- Closes the inner side of a robot's hollow cast leg, over a sensor board and a belt drive.
- Datum: the shoulder axis at the foot of the leg; y along that axis from the robot's upright first axis, z up the leg, mm.
- The casting's edge lies at y 255.2 and the opening's top at z 423. At the foot the opening ends against a round edge of radius 92.4 on the axis, and on both sides of it at z 66.
- Eight M4 tapped posts, faces at y 254: x ±69 at z 404, ±67 at z 275 and 170, ±72 at z 84.
- At the casting's edge the leg's flanks are at x ±76 for z 192 to 242, widening to ±80 at z 96 and ±79 at z 408.
- Inside: a motor shaft ends at y 226.5, z 107, and the heads of the motor's four screws at y 224.5, x ±52, z 87 and 127. The raw cast shelves under them reach x ±70 at y 234 up to z 159, and y 224.3 at x ±62, z 70. A cable reaches y 228 between z 240 and 302.
- Outside: the upper arm swings past at y 203.
- Indoor use, no working load; 400 needed yearly.

Two things set the depth: the motor's screw heads at y 224.5 and the moving arm at 203. I put the outer face at y 220. With a 2.5 mm wall, that leaves 4 mm to the shaft, 5.5 mm to the cable and 17 mm to the arm. But the wall curves in toward the flanks: at 2.5 mm it would leave only 0.7 mm over the screw heads, 0.6 mm beside the cast shelves and 0.3 mm at their feet. A raw casting can vary by more than that, and the cover could then rest on the shelves instead of its posts. So on both sides of the motor, from the foot up to z 164, the wall is thinned from inside to 1.5 mm, which leaves 1.7, 1.6 and 1.3 mm. A good casting keeps within 1 mm over this depth. The thinned places stop short of the flanks, so that the mould's core still draws straight out.

The result is a tray 34 mm deep that follows the leg's changing width. Its lower end is hollowed to pass round the hub with about 1.2 mm of gap. Bent sheet would not follow those curves, so it is moulded in PC-ABS V0.

The screws bear at the seam, at the bottom of 12 mm pockets. At x 67 a closed pocket would leave only a sliver beside the rounded flank, so the pockets open to the side.

The ends lean 2 to 3%, so the gap to the casting grows as the cover is drawn off.

CAD program (FreeCAD, mm):

```python
"""Inner cover. Here z starts 802 mm above the brief's datum: the shoulder axis lies at z -802."""

import math
import FreeCAD as App
import Part
from FreeCAD import Vector

J2_DROP = 802
COVER_WALL = 2.5
DRAFT = 1.2  # unmachined faces lean from the parting
LEAN = math.tan(math.radians(DRAFT))
COVER_CLEAR = 4.8
CRANK_IN = 220
CRANK_OUT = 340
HUB_R = 91.5
CRANK_WAIST, WAIST_Z = 77, -610
INNER_SEAM = 254
INNER_Z = (-735, -380)
CRANK_ROWS = [(0, -203, 0, -302, 90.5, 29), (31, -203, 27, -302, 90.5, 29), (63, -203, 54, -302, 90, 29), (97, -203, 79, -302, 89, 29),
              (132, -203, 103, -304, 87, 29), (167, -208, 126, -311, 85, 27), (203, -221, 149, -319, 83, 25), (240, -235, 171, -327, 81, 23),
              (277, -249, 190, -334, 80, 23), (309, -267, 205, -342, 79.5, 23), (330, -296, 214, -354, 79.5, 23), (338, -332, 219, -371, 80, 23),
              *((CRANK_OUT, outer, CRANK_IN, inner, half, 23) for outer, inner, half in ((-372, -394, 80), (-416, -426, 79.5), (-462, -464, 78.5))),
              *((CRANK_OUT, z, CRANK_IN, z, half, 23) for z, half in ((-510, 77.5), (-560, CRANK_WAIST), (WAIST_Z, CRANK_WAIST), (-658, 78), (-706, 81), (-754, 86.5), (-J2_DROP, 90)))]
CRANK_CORNER = 24


def rounded(corners):
    """Each of the corners (a, b) or (a, b, radius) of a loop as its point, or as three points of its arc."""
    runs = []
    for before, here, after in zip([corners[-1], *corners], corners, [*corners[1:], corners[0]]):
        p, r = Vector(here[0], here[1], 0), here[2] if len(here) > 2 else 0
        u = (Vector(before[0], before[1], 0) - p).normalize()
        v = (Vector(after[0], after[1], 0) - p).normalize()
        half = math.acos(u.dot(v)) / 2
        runs.append([p + u * (r / math.tan(half)), p + (u + v).normalize() * (r / math.sin(half) - r), p + v * (r / math.tan(half))] if r else [p])
    return runs


def outline(corners, place):
    """A closed wire through corners; place(a, b) gives each point in space."""
    runs = [[place(q.x, q.y) for q in run] for run in rounded(corners)]
    edges = []
    for run, following in zip(runs, [*runs[1:], runs[0]]):
        if len(run) == 3:
            edges.append(Part.Arc(*run).toShape())
        edges.append(Part.LineSegment(run[-1], following[0]).toShape())
    return Part.Wire(edges)


POCKET_D, POCKET_DEEP, BOSS_WALL = 12, 110, 1.8


def pocket(x, z, d, z0):
    """A drafted pocket from height z0 over the seam upward, open toward the near side of the cover."""
    grow = POCKET_DEEP * LEAN
    side = 1 if x > 0 else -1

    def slot(r, height):
        y = INNER_SEAM - height
        a, b = Vector(x, y, z - r), Vector(x, y, z + r)
        c, d = Vector(x + side * 40, y, z + r), Vector(x + side * 40, y, z - r)
        return Part.Wire([Part.Arc(a, Vector(x - side * r, y, z), b).toShape(),
                          Part.LineSegment(b, c).toShape(),
                          Part.LineSegment(c, d).toShape(),
                          Part.LineSegment(d, a).toShape()])

    return Part.makeLoft([slot(d / 2, z0), slot(d / 2 + grow, z0 + POCKET_DEEP)], True, True)


def crank_section(row, inset):
    outer, inner, half, corner = Vector(0, *row[:2]), Vector(0, *row[2:4]), row[4] - inset, row[5] - inset
    deep = (outer - inner).Length - 2 * inset
    way = (outer - inner).normalize()
    fall, slim = half * LEAN, half - (deep - 2 * corner) * LEAN
    corners = [(0, 0), (slim, fall, CRANK_CORNER - inset), (half + corner * LEAN, deep - fall, corner), (0, deep), (-half - corner * LEAN, deep - fall, corner), (-slim, fall, CRANK_CORNER - inset)]
    return outline(corners, lambda x, h: inner + way * (h + inset) + Vector(x, 0, 0))


def crank_sweep(inset=0):
    return Part.makeLoft([crank_section(row, inset) for row in CRANK_ROWS], True, False, False, 8)


INNER_SPOTS = [(s * x, z) for x, z in ((69, -398), (67, -527), (67, -632), (72, -718)) for s in (1, -1)]
SHUT = 0.03
THIN_WALL, THIN_X, THIN_Z = 1.5, (44, 72.5), (-745, -638)  # the wall over the motor's screw heads and the raw shelves, and where it lies on each side


def inner_region():
    low, high = INNER_Z
    corners = [(INNER_SEAM, low), (INNER_SEAM, high), (INNER_SEAM - 100, high + 100 * SHUT), (INNER_SEAM - 100, low - 100 * SHUT)]
    points = [Vector(-150, y, z) for y, z in corners]
    slab = Part.Face(Part.makePolygon(points + points[:1])).extrude(Vector(300, 0, 0))
    hub = Part.makeCone(HUB_R + 0.5, HUB_R + 3, 120, Vector(0, INNER_SEAM - 110, -J2_DROP), Vector(0, 1, 0))
    return slab.cut(hub)


def thin_zone(s):
    """Where the wall is thinner on one side, 1 or -1; it widens toward the seam, so that the core draws."""
    (near, far), (low, high) = THIN_X, THIN_Z
    wires = []
    for y, g in ((CRANK_IN, 0), (INNER_SEAM, (INNER_SEAM - CRANK_IN) * LEAN)):
        a, b = s * (near - g), s * (far + g)
        points = [Vector(a, y, low - g), Vector(b, y, low - g), Vector(b, y, high + g), Vector(a, y, high + g)]
        wires.append(Part.makePolygon(points + points[:1]))
    return Part.makeLoft(wires, True, True)


def cover_outside():
    pockets = [pocket(x, z, POCKET_D, COVER_WALL) for x, z in INNER_SPOTS]
    holes = [Part.makeCylinder(COVER_CLEAR / 2, COVER_WALL + 1, Vector(x, INNER_SEAM, z), Vector(0, -1, 0)) for x, z in INNER_SPOTS]
    return crank_sweep().cut(pockets).cut(holes)


def cover_inside():
    thin = crank_sweep(THIN_WALL)
    room = crank_sweep(COVER_WALL).fuse([thin.common(thin_zone(1)), thin.common(thin_zone(-1))])
    bosses = [pocket(x, z, POCKET_D + 2 * BOSS_WALL, 0) for x, z in INNER_SPOTS]
    return room.cut(bosses)


result = cover_outside().cut(cover_inside()).common(inner_region())
Part.show(result)
```
